On a robot's balancer, the eye of a pull rod sits on a 30 mm pin between two rough cast faces 53 mm apart, and one of these on each side keeps it near the middle. The eye's spherical bearing is 25 mm wide, and its middle lies 26 mm from one cast face; the piece may touch only the bearing's inner ring, which does not turn on the pin. Side force is slight, both pieces must drop in by hand before the pin is pushed through, and 400 a year are needed.

The bearing leaves 13.5 mm on one side and 14.5 mm on the other, between faces that are not machined. I make both spacers 13 mm long. As drawn, they go in by hand with 0.5 and 1.5 mm to spare, and the same piece fits either side. But a rough face can lie 1 mm out, which is more than that 0.5 mm. So the balancer is bolted down only when the eye and both spacers stand between the faces: its M16 screws have 17.5 mm holes, which let it move 0.75 mm across, and 0.5 mm is enough. Bearing and spacers take 51 mm of a gap that may be 52 to 54 mm. The eye can then wander by 3 mm at most, which a spherical bearing accepts.

The bore is 30.2 mm, free on the pin. The outside is 37 mm, a 3.4 mm wall that stays near the bore and so on the inner ring. With hardly any load, plain C45 tube is enough. It is turned and parted off, its back is faced, and both ends get 0.5 mm chamfers inside and out. Blackening keeps rust off.

The part in CadQuery (millimetres):

```python
"""Eye spacer."""

import cadquery as cq

EYE_BEARING = (30, 62, 25)
SPRING_PIN_D = EYE_BEARING[0]

EYE_SPACER_L = 13  # one on each side of the eye's bearing, between the cast faces of its clevis

bore = SPRING_PIN_D + 0.2
od = 37
lead = 0.5

result = (
    cq.Workplane("XY")
    .circle(od / 2)
    .circle(bore / 2)
    .extrude(EYE_SPACER_L)
    .faces("<Z or >Z")
    .edges()
    .chamfer(lead)
)
```
